This plate closes the body of a quadcopter and carries its battery. Datum is the middle of the aircraft, y to the tail. It rests on eight columns with M3 threads, at (±13.25, -88.5), (±14.5, -50.5), (±15.5, 35.5) and (±14.25, 122).

The battery weighs 0.9 kg and lies between the second and third pairs of columns and beyond, held by two 20 mm straps that must not creep along the plate. In a 5 g pull-up it presses with 44 N. A camera mount bolts on over the front four columns. Below the nose, the pilot's camera looks forwards and up to 35 degrees upwards; the front of its lens glass is never further back than y = -89.6. At the tail, antenna leads need the middle 16 mm open from y = 114 back, and an antenna hood stands behind y = 126.3. Propellers pass 38 mm from the centre line. Mass counts. 400 a year.

The longest span under the battery is 86 mm. I mill the plate from 2.5 mm phenolic laminate, about half the density of aluminium. With all 44 N at mid-span the moment is 44 × 86 / 4 = 950 N mm. About 24 mm of width remains there between the openings, so the stress is 38 MPa, against roughly 100 for cloth laminate. The real battery spreads its load, so there is margin.

That margin pays for leaf-shaped openings that save mass. Their long arcs and rounded tips leave no sharp corners to start a crack.

The edge swells to about 23 mm from the centre line on either side of a waist at 19 mm, and narrows again behind; the shoulders keep the straps in place. The nose is cut back in the middle to about y = -88.3, behind the front of the lens glass, so the plate's middle stays out of the picture. The tail is a fork that lets the antenna leads through and ends at y = 126.

CAD program (CadQuery, mm):

```python
"""Top plate."""

import cadquery as cq

PLATE_T = 2.5
M3_HOLE = 3.2
NOSE_COLUMN, NECK_COLUMN, WAIST_COLUMN, TAIL_COLUMN = (13.25, -88.5), (14.5, -50.5), (15.5, 35.5), (14.25, 122)
TOP_NOSE = [(0, -85.5, 14), (10.5, -92.5, 3), (15.5, -94, 1.5), (18, -87, 5), (14.5, -77, 20)]
TOP_OUTLINE = [*TOP_NOSE, (15.5, -58, 40), (23.5, -34, 10), (19.5, -18, 50), (19, 14, 50), (23, 30, 8), (16.5, 45, 15),
               (17, 85, 100), (18.5, 126, 3.5), (10.5, 126, 3.5), (9.5, 114, 20), (4.5, 102.5, 4)]
LEAVES = [((3, -36), (12, -26), 4), ((3.5, -21), (11, 10.5), 7), ((3, 59), (8.5, 77), 4.5)]  # tip, tip, width
TAIL_LEAF = ((0, 79.5), (0, 92), 5.5)
LEAF_TIP_R = 1.3
VASE = [(0, 13.5, 8), (7.5, 17.5, 2.5), (3, 33, 30), (4.2, 51.5, 2), (0, 53, 4)]


def rounded(corners):
    """The wire around a ring of corners (x, y, radius)."""
    wire = cq.Wire.makePolygon([cq.Vector(x, y, 0) for x, y, _ in corners], close=True)
    face = cq.Face.makeFromWires(wire)
    for x, y, r in corners:
        corner = min(face.Vertices(), key=lambda v: (v.Center() - cq.Vector(x, y, 0)).Length)
        face = face.fillet2D(r, [corner])
    return face.outerWire()


def both_sides(half):
    return [*half, *[(-x, y, r) for x, y, r in reversed(half) if x]]


def pair(*points):
    return [(side * x, y) for x, y in points for side in (1, -1)]


def leaf(start, end, width):
    """Corners of a leaf-shaped opening: two long arcs that meet in round tips."""
    a, b = cq.Vector(start), cq.Vector(end)
    along, middle = (b - a).normalized(), (a + b) * 0.5
    across, reach = cq.Vector(-along.y, along.x, 0), (b - a).Length / 2 - LEAF_TIP_R
    flank_r = (reach**2 + width**2 / 4 - LEAF_TIP_R**2) / (width - 2 * LEAF_TIP_R)
    slope = reach / (flank_r - LEAF_TIP_R)
    tip, waist = along * (reach + LEAF_TIP_R / slope), across * (width / 2 - flank_r + flank_r / (1 - slope**2) ** 0.5)
    ring = [(middle - tip, LEAF_TIP_R), (middle - waist, 0.9 * flank_r), (middle + tip, LEAF_TIP_R), (middle + waist, 0.9 * flank_r)]
    return [(p.x, p.y, r) for p, r in ring]


COLUMNS = pair(NOSE_COLUMN, NECK_COLUMN, WAIST_COLUMN, TAIL_COLUMN)
TOP_OPENINGS = [*[leaf((side * a[0], a[1]), (side * b[0], b[1]), w) for a, b, w in LEAVES for side in (1, -1)],
                leaf(*TAIL_LEAF), both_sides(VASE)]

result = (
    cq.Workplane("XY")
    .newObject([rounded(ring) for ring in [both_sides(TOP_OUTLINE), *TOP_OPENINGS]])
    .toPending()
    .pushPoints(COLUMNS)
    .circle(M3_HOLE / 2)
    .extrude(PLATE_T)
)
```
